- Job: lower jaw of long-nose locking pliers. It grips sheet, rod and nuts, and carries the blade of a wire cutter.
- Datum: the tip; x back along the bite line, y up toward the fixed jaw.
- Frame: cheeks 6.7 mm apart; pivot rivet of 4.9 mm at (72.6, 4.3).
- Moving handle: ears 6.7 mm apart; rivet of 4.85 mm at (59.0, -25.3), pushing with up to 5,200 N.
- Fixed jaw: a 2 mm wide anvil on y = 0, from x = 53.8 to 60.5, and a matching toothed bite. Between the same cheeks it also reaches round the front and top of the hub, in a hollow of 5.6 mm radius about the pivot.
- Return spring: 0.55 mm wire with a hook 3.3 mm wide inside, pulling toward (99, -0.5) with 8.5 N.
- It must open at least 28 mm at the tip, then stop against the inside of the frame's back, which passes above and behind the pivot.
- Work load: 1,350 N at x = 3, or 4,800 N at x = 42.
- End at most 4 mm high, 6 mm wide. 50,000 a year.

The two pivots are 32.7 mm apart and the tip is 72.8 mm from the upper one, so this is a bell crank with hard teeth on one arm. It is forged in 42CrMo4, broached, drilled, hardened and ground on its flanks. At 6.5 mm thick it has 0.1 mm a side between the cheeks.

Both pivot holes are 5 mm, which gives running play on the rivets. The gripping edge mirrors the other jaw: fine teeth that meet first at the tip, then a small hollow and a toothed pocket.

The blade is bevelled from both sides over 4 mm of height to an edge 0.3 mm wide. It ends on the bite line, so it reaches the anvil as the tips touch.

Behind the hub the forging thins to a 2.2 mm web. The spring's hook is only 3.3 mm wide inside and couldn't pass round the full 6.5 mm, so its 3.6 mm eye is here. The web ends in a spur that meets the frame's back at 25° of opening, about 31 mm at the tip.

The model, in CadQuery:

```python
"""Moving jaw."""

from math import radians, tan
import cadquery as cq

A = cq.Vector(70, 40.5)
B = cq.Vector(63.5, 8.5)
NOSE = cq.Vector(0.3, 19.6)
BITE_ANGLE = 13.3
FORGE_DRAFT = 6
JAW_HALF, NOSE_HALF, WEB_HALF, BAND_HALF, BAND_NOSE_HALF, REACH = 3.25, 1.6, 1.1, 5, 2.3, 51  # half thicknesses, and the length of the nose's taper
MOVING_JAW = [(0.2, 0.8), (0.2, -3.2, 1.3), (20, -9, 150), (47.6, -15, 12), (53.2, -23.2, 8), (53.4, -31.4, 5.4), (64.7, -30.6, 5.4),
              (64.7, -23.5, 6), (69.2, -15.5, 10), (73.4, -6, 6), (80, 1, 5), (77.3, 9.6, 5), (67.4, 9.6, 5.2), (67.4, -0.4, 2),
              (62.5, -0.4, 1.5), (60.5, 1.2, 1.5), (52, 1.2), (46, -2), (34, -0.4)]
JAW_WEB = [(67, -15.9), (76.6, -14.9, 4), (79.7, -8.8, 4), (77.3, -4.2, 3), (85.3, 3.35, 1.5), (75, 8), (70, 0)]
BAND = [(0, -1.2), (0, 2.7), (25.6, 4.9, 2), (30, 7.4, 5), (34.7, 5.8, 3), (42, 8.9, 14), (51.3, 8.2, 5), (51.3, 1.2, 1), (45, 2.2, 8), (34, 0, 8)]
NOSE_TEETH, NOSE_PITCH, NOSE_TOOTH, NOSE_GAP = 30, 0.9, 0.25, 1.15
SMALL_POCKET = [(30.5, 2.4), (33.8, 1.3)]
TOOTH_TIPS, TOOTH = [(35.5, 1.4), (37.2, 1.8), (38.9, 2.4), (40.7, 3.1), (42.5, 3.5), (44.3, 3.7), (46.1, 3.7), (47.9, 3.3), (49.7, 2.6)], 0.8
THROAT, CUTTER_START, CUTTER_END, BITE_END = [(52.6, 2.3), (53.8, 0)], 51.4, 60.5, 64  # blade and anvil meet on the bite line
BLADE = (4, 0.15)
EYE, EYE_D = cq.Vector(75.3, -10.4), 3.6
PANEL, PANEL_ANGLE, PANEL_SIZE = (55.2, -12.6), -5, (12, 4.8, 0.4)
JAW_RIVET_D = 5


def on_jaw(point):
    turn = cq.Location((0, 0, 0), (0, 0, 1), -BITE_ANGLE)
    return (turn * cq.Location(point - NOSE)).toTuple()[0]


def rounded(corners):
    """A closed outline through corners, rounded where they have a radius. The first corner is sharp."""
    points = [cq.Vector(c[0], c[1]) for c in corners]
    outline = cq.Workplane("XY").moveTo(*corners[0])
    for k, corner in enumerate(corners[1:], 1):
        if len(corner) == 2:
            outline = outline.lineTo(*corner)
        else:
            back = (points[k - 1] - points[k]).normalized()
            on = (points[(k + 1) % len(points)] - points[k]).normalized()
            run = corner[2] / tan(back.getAngle(on) / 2)
            start, end = points[k] + back * run, points[k] + on * run
            outline = outline.lineTo(start.x, start.y).tangentArcPoint((end.x, end.y), relative=False)
    return outline.close()


def prism(corners, half, draft=0):
    """An outline carried to both sides of the middle plane."""
    return rounded(corners).extrude(half, taper=draft).mirror("XY", union=True)


def tapered(plan):
    """A block whose half thickness follows plan, (x, half)."""
    outline = [(x, -half) for x, half in plan] + plan[::-1]
    return cq.Workplane("XZ", origin=(0, 80, 0)).polyline(outline).close().extrude(160)


def forged(corners, plan, edge):
    """A drafted slab with rounded edges, whose flanks follow plan."""
    slab = prism(corners, max(half for _, half in plan) + 0.1, FORGE_DRAFT).intersect(tapered(plan))
    flanks = [f for f in slab.faces().vals() if abs(f.normalAt().z) > 0.9]
    rims = [e for f in flanks for e in f.Edges()]
    return slab.newObject([e for e in rims if sum(e.isSame(other) for other in rims) == 1]).fillet(edge)


def bite():
    """What the broach takes from the lower jaw: nose serrations, two pockets and the throat."""
    nose = [(k * NOSE_PITCH / 2, NOSE_GAP * k / 2 / NOSE_TEETH + NOSE_TOOTH * (k % 2)) for k in range(2 * NOSE_TEETH + 1)]
    tips = SMALL_POCKET[-1:] + TOOTH_TIPS
    teeth = [p for a, b in zip(tips, tips[1:]) for p in (((a[0] + b[0]) / 2, (a[1] + b[1]) / 2 + TOOTH), b)]
    return (
        cq.Workplane("XY", origin=(0, 0, -2 * BAND_HALF))
        .polyline([(BITE_END, 0), (BITE_END, -3), (-1, -3), (-1, 0)] + nose)
        .threePointArc(*SMALL_POCKET)
        .polyline(teeth, includeCurrent=True)
        .threePointArc(*THROAT)
        .close()
        .extrude(4 * BAND_HALF)
        .mirror("XZ")
    )


def bevels(width, land):
    """The two hollows that leave a blade behind the throat."""
    slope = (JAW_HALF - land) / width
    return (
        cq.Workplane("YZ", origin=(CUTTER_START, 0, 0))
        .polyline([(0, land), (-(width + 1), JAW_HALF + slope), (2, JAW_HALF + slope), (2, land)])
        .close()
        .extrude(CUTTER_END - CUTTER_START)
        .mirror("XY", union=True)
    )


def panels():
    """The sunk panels in both flanks."""
    outline = cq.Sketch().rect(*PANEL_SIZE[:2], angle=PANEL_ANGLE).vertices().fillet(0.5)
    return (
        cq.Workplane("XY", origin=(*PANEL, -JAW_HALF))
        .placeSketch(outline)
        .extrude(PANEL_SIZE[2], taper=30)
        .mirror("XY", union=True)
    )


def jaw_forging():
    """The nose tapers from flat flanks, which are ground to fit between the cheeks."""
    body = [(-1, NOSE_HALF), (REACH - 1, JAW_HALF), (90, JAW_HALF)]
    band = [(x, -y, *r) for x, y, *r in BAND]
    return (
        forged(MOVING_JAW, body, 0.8)
        .union(forged(band, [(-1, BAND_NOSE_HALF), (REACH + 1, BAND_HALF)], 0.4))
        .union(forged(JAW_WEB, [(60, WEB_HALF), (90, WEB_HALF)], 0.6))
        .cut(panels())
    )


result = (
    jaw_forging()
    .cut(bite())
    .cut(bevels(*BLADE))
    .copyWorkplane(cq.Workplane("XY", origin=(0, 0, BAND_HALF)))
    .pushPoints([on_jaw(A)[:2], on_jaw(B)[:2]])
    .hole(JAW_RIVET_D)
    .pushPoints([(EYE.x, EYE.y)])
    .hole(EYE_D)
)
```
